- Job: the sliding member of a robot's swing stop. It lets the arm turn a little past 180° either way, then holds it.
- Datum: the middle of the slide at rest, on a flat machined pad.
- Two fixed upright pins, 25 mm in diameter, stand 140 mm left and right of the datum. Their heads are 17 mm above the pad.
- A separate striking block with a foot of 30 by 38 mm is welded on top at the datum and is pushed left or right, 22 to 30 mm above the pad.
- Free travel: 45 mm each way.
- A fixed round body 440 mm in diameter has its centre 242 mm to one side of the datum.
- Load at the end of travel: 39 kN without yielding. A rare overrun brings 4.2 kJ, to be absorbed within 50 mm more; the part may then be scrapped.
- Dusty hall. 100 a year.

The overrun decides the material. Annealed 304 stretches by about 45% before it breaks, so the part itself can absorb the blow.

It is a laser-cut plate, 435 by 39.3 by 15 mm, with two slots 25.3 mm wide. The plate leaves 2 mm under the pin heads. Each slot's outer end meets its pin after 45 mm, so the trailing slot pulls its two rails in tension.

The rails are 7 mm wide: 2 × 7 × 15 = 210 mm², or 187 MPa at 39 kN. Their edge stays about 2 mm clear of the round body. In an overrun they yield, and 98 kN on average over 50 mm takes 4.9 kJ.

The 187 MPa is the pull alone, though. The block is pushed at least 14.5 mm above the rails' middle, which at 39 kN tips the slide with about 570 N m. Beside the pull, the rails bear only 12 N m of bending before they yield at 210 MPa, and nothing else holds the middle down. So the part as drawn misses the 39 kN without yielding: its rails take a lasting bend. No other slide cures that within the brief. Only the head of the trailing pin could hold it down, and even with the pad bearing its far end, the rails would carry about 200 N m. If they filled the room up to the round body and the heads, 9.35 by 17 mm each, they would bear 79 N m in this steel. A stronger steel is no way out: to take 4.2 kJ within 50 mm, its rails too must yield, at 84 kN or more on average. That tips the slide with at least 1.2 kN m, and rails that yield under the pull have nothing left to hold the block upright. So the stop must be laid out anew before the slide is made. The push itself cannot come down to the rails, as what pushes the block must first pass over them. So the block needs a guide of its own, let into the pad, that takes the tipping, and must draw the slide along by a joint at the rails' mid-height, 7.5 mm above the pad, which leaves them the pull alone.

The brief has a flat pad and a welded block, so this is the lead engineer's choice: give up both for the guide, or take another kind of stop. The guide keeps the pins and the rails. In an overrun the pull rises to about 126 kN (210 mm² at 600 MPa, about where this steel breaks), so the guide must hold at least 1.8 kN m (126 kN × 14.5 mm), and 2.8 kN m if the push comes 30 mm above the pad. Its shoe must be shorter than 65 mm, or it meets the leading pin. Until that is settled, the slide is not released.

The slots run 50 mm further inward than the travel needs, so the leading pin does not block that stretch. The 65 mm left between them carries the striking block.

The model, in FreeCAD, which still has the old layout, with neither the guide nor the joint:

```python
"""Stop slide."""

import FreeCAD as App
import Part
from FreeCAD import Vector

STOP_TRAVEL = 45
STOP_STRETCH = 50
STOP_T = 15
STOP_RAIL = 7
STOP_PIN_D = 25
STOP_PIN_X = 140

r = STOP_PIN_D / 2 + 0.15
outer = STOP_PIN_X + STOP_TRAVEL + STOP_PIN_D / 2
inner = STOP_PIN_X - STOP_TRAVEL - STOP_STRETCH - STOP_PIN_D / 2

slide = Part.makeBox(2 * (outer + 20), 2 * (r + STOP_RAIL), STOP_T, Vector(-outer - 20, -r - STOP_RAIL, 0))
slide = slide.makeFillet(12, [e for e in slide.Edges if e.BoundBox.ZLength > STOP_T / 2])

x0, x1 = inner + r, outer - r
slot = Part.Face(Part.Wire([
    Part.LineSegment(Vector(x0, -r, 0), Vector(x1, -r, 0)).toShape(),
    Part.Arc(Vector(x1, -r, 0), Vector(outer, 0, 0), Vector(x1, r, 0)).toShape(),
    Part.LineSegment(Vector(x1, r, 0), Vector(x0, r, 0)).toShape(),
    Part.Arc(Vector(x0, r, 0), Vector(inner, 0, 0), Vector(x0, -r, 0)).toShape(),
])).extrude(Vector(0, 0, STOP_T))
slide = slide.cut(slot)
slide = slide.cut(slot.mirror(Vector(0, 0, 0), Vector(1, 0, 0)))

result = slide
Part.show(result)
```
